Feed falls onto a 600 mm wide belt and must not work its way down past the belt's edges. Each edge needs a fixed deflector along the 2,100 mm between the roller centres. Take heights from the roller axes and widths from the belt's centreline. The belt's top runs 79.5 mm up and its edge 300 mm out, moving at about 1.1 m/s either way. Metal hinge lacing joins the belt's ends. The frame's inner face, to which the deflector is fixed, stands 325 mm out. It is flat to 130 mm up, then rounds away at a 10 mm radius to the frame's top at 140 mm. Feed is damp and fibrous and weighs little here. With two to a vehicle, the year's need is 80.

A strip of 3 mm S235 with one bend is enough: an upright leg to weld to the frame, and a slope that sheds feed onto the belt. Laser and press brake make it in one hit per piece.

The slope starts 277 mm from the centreline, so it covers the belt's edge by 23 mm. It rises 32 mm over 48 mm, about 34°, back to the frame. Its lower edge runs 2 mm above the belt, close enough to hold back fibres without touching the rubber. The lacing is another matter: laid on the surface, it can stand 2 mm or more proud and strike the edge on every pass. It must be let into the belt's top cover until it lies flush with the rubber or just below, which keeps the 2 mm of air here and the 1 mm at the scrapers under the belt's return run. The slope opens away from the belt, so a stalk that gets under the edge is not wedged tighter.

The upright leg lies flat on the frame and stops 132 mm up, 8 mm below the frame's top, which leaves a rounded shoulder for the weld. The leg's last 2 mm stand over the start of that rounding, but the gap behind them is only 0.2 mm, and the weld closes it. The section is the same all along, so it works in both running directions.

The part in build123d (millimetres):

```python
"""Belt skirt."""

from functools import cache
from build123d import *

BELT_T = 6
ROLLER_X = 1050
ROLLER_D = 127
LAG_T = 10
SIDE_Y = 325
SIDE_TOP = 140
BELT_R = ROLLER_D / 2 + LAG_T
CAB_T = 3
Z = Vector(0, 0, 1)


def folded(points, t, radius):
    """The section of a bent sheet: one face follows the points, and the metal lies to their left."""
    line = [Vector(*p) for p in points]
    ways = [(b - a).normalized() for a, b in zip(line, line[1:])]
    left = [Z.cross(way) for way in ways]
    other = [p + (a + b) * (t / (1 + a.dot(b))) for p, a, b in zip(line, left[:1] + left, left + left[-1:])]
    with BuildSketch() as shape:
        Polygon(*line, *other[::-1], align=None)
        for p, q, a, b in zip(line[1:], other[1:], ways, ways[1:]):
            for corner, r in zip((q, p) if a.cross(b).Z > 0 else (p, q), (radius, radius + t)):
                fillet(shape.vertices().sort_by_distance(corner)[0], r)
    return shape.sketch


@cache
def make_belt_skirt():
    with BuildPart() as part:
        extrude(Plane.YZ * folded([(SIDE_Y - 48, BELT_R + BELT_T + 2), (SIDE_Y, BELT_R + 40), (SIDE_Y, SIDE_TOP - 8)], CAB_T, CAB_T), ROLLER_X, both=True)
    return part.part


result = make_belt_skirt()
```
